A toothed belt must not wander off its pulley. Please design the guide that goes on each end face, 1,200 a year.

Measured from the pulley's axis and end face: the tooth tips are 84.1 mm across, and the belt's body adds 2 mm outside them, so its back is 88.1 mm across. Three M3 threads, 8 mm deep, lie on a 66 mm circle. On one face a hub shoulder of 51.1 mm stands out 4 mm. A fixed cover begins 5 mm from the end face, and screw heads need room there too.

The pulley goes into its housing through an 88 mm bore with the guides already on. The belt only brushes them, but does so for years, and its edge is polyurethane.

The outside diameter has a narrow window. It must stand above the tooth tips to catch the belt's edge, yet pass an 88 mm bore. At 87.5 mm it covers 1.7 of the belt body's 2 mm and clears the bore by 0.25 mm all round.

The 52 mm hole clears the hub's shoulder, so the same ring fits either face. Three 3.4 mm holes on the 66 mm circle take the screws. At 1.5 mm thick, with low button heads of about 1.7 mm, it uses 3.2 of the 5 mm before the cover.

It is a flat ring, so it is laser-cut. I choose 304 stainless because the belt would rub a coating away. A laser leaves a sharp edge that would shave polyurethane, so the rings are tumbled until it is round.

The model, in build123d:

```python
"""Pulley flange."""

import math
from collections import namedtuple
from functools import cache
from build123d import *

PULLEY_FLANGE, PULLEY_FLANGE_CIRCLE = (87.5, 52, 1.5), 66  # guides the belt
PIN_SLOT_PLAY, PIN_SLOT_RUN = 0.04, 1.5  # a dowel's slot is this much wider and longer than the dowel
Z = Vector(0, 0, 1)
CUT = Mode.SUBTRACT
PITCH = {2.5: 0.45, 3: 0.5, 4: 0.7, 5: 0.8, 6: 1, 8: 1.25, 10: 1.5, 12: 1.75}
CLEAR = {2.5: 2.9, 3: 3.4, 4: 4.5, 5: 5.5, 6: 6.6, 8: 9, 10: 11, 12: 13.5}
COUNTERBORE = {3: 6.5, 4: 8, 5: 9.5, 6: 11, 8: 14.5}
SINK = 0.3  # countersunk heads lie this far under the face
Holes = namedtuple("Holes", "kind size depth places head fine", defaults=(0, None))


def polar(r, angle, z=0):
    return Vector(r * math.cos(math.radians(angle)), r * math.sin(math.radians(angle)), z)


def facing(point, way=Z):
    return Location(Plane(Vector(point), z_dir=way))


def circle_of(count, diameter, z, way=Z, start=0):
    return [facing(polar(diameter / 2, start + k * 360 / count, z), way) for k in range(count)]


def rounded(u, v, radius):
    return (u, v, radius, True)


def outline(points):
    """A face in XY through corner points, some of them rounded() or, with False as their last value, chamfered."""
    marks = []
    for before, corner, after in zip(points[-1:] + points[:-1], points, points[1:] + points[:1]):
        here = Vector(*corner[:2])
        if len(corner) == 2:
            marks.append([here])
            continue
        back, on = (Vector(*before[:2]) - here).normalized(), (Vector(*after[:2]) - here).normalized()
        half = math.radians(back.get_angle(on)) / 2
        size, is_round = corner[2:]
        leg = size / math.tan(half) if is_round else size
        crown = [here + (back + on).normalized() * (size / math.sin(half) - size)] if is_round else []
        marks.append([here + back * leg, *crown, here + on * leg])
    edges = []
    for mark, following in zip(marks, marks[1:] + marks[:1]):
        if len(mark) > 1:
            edges.append(Edge.make_line(*mark) if len(mark) == 2 else Edge.make_three_point_arc(*mark))
        if (mark[-1] - following[0]).length > 1e-6:
            edges.append(Edge.make_line(mark[-1], following[0]))
    return Face(Wire(edges))


def turn(profile, mode=Mode.ADD):
    """Revolves a profile of (radius, z) about Z."""
    revolve(Plane.XZ * outline(profile), Axis.Z, mode=mode)


def ring(outside, bore, z0, z1, mode=Mode.ADD):
    turn([(bore / 2, z0), (outside / 2, z0), (outside / 2, z1), (bore / 2, z1)], mode)


def hole_profile(holes):
    kind, d, depth = holes[:3]
    point = lambda dia, at: [(dia / 2, -at), (0, -at - 0.3 * dia)]
    if kind == "tapped":
        wall = [(d / 2, 0), (d / 2, -depth), ((d - PITCH[d]) / 2, -depth), *point(d - PITCH[d], depth + 2 * PITCH[d])]
    elif kind in ("reamed", "blind"):
        wall = [(d / 2, 0), *point(d, depth + (kind == "reamed"))]
    elif kind == "counterbored":
        wall = [(COUNTERBORE[d] / 2, 0), (COUNTERBORE[d] / 2, -holes.head), (CLEAR[d] / 2, -holes.head), (CLEAR[d] / 2, -depth), (0, -depth)]
    elif kind == "countersunk":
        mouth = 1.12 * d + SINK
        wall = [(mouth + 1, 1), (CLEAR[d] / 2, CLEAR[d] / 2 - mouth), (CLEAR[d] / 2, -depth), (0, -depth)]
    else:
        r = CLEAR[d] / 2 if kind == "clear" else d / 2
        wall = [(r, 0), (r, -depth), (0, -depth)]
    return [(0, wall[0][1]), *wall]


def slot_corners(pin):
    x, y = (pin + PIN_SLOT_RUN) / 2, (pin + PIN_SLOT_PLAY) / 2
    return [rounded(u, v, y) for u, v in ((-x, -y), (x, -y), (x, y), (-x, y))]


def drill(*patterns):
    for holes in patterns:
        with Locations(*holes.places):
            if holes.kind == "slot":
                add(Solid.extrude(outline(slot_corners(holes.size)), -Z * holes.depth), mode=CUT)
            else:
                add(Solid.revolve(Plane.XZ * outline(hole_profile(holes)), 360, Axis.Z), mode=CUT)


PULLEY_FLANGE_HOLES = Holes("clear", 3, PULLEY_FLANGE[2], circle_of(3, PULLEY_FLANGE_CIRCLE, PULLEY_FLANGE[2]))


@cache
def make_pulley_flange():
    outside, bore, thick = PULLEY_FLANGE
    with BuildPart() as flange:
        ring(outside, bore, 0, thick)
        drill(PULLEY_FLANGE_HOLES)
    return flange.part


result = make_pulley_flange()
```
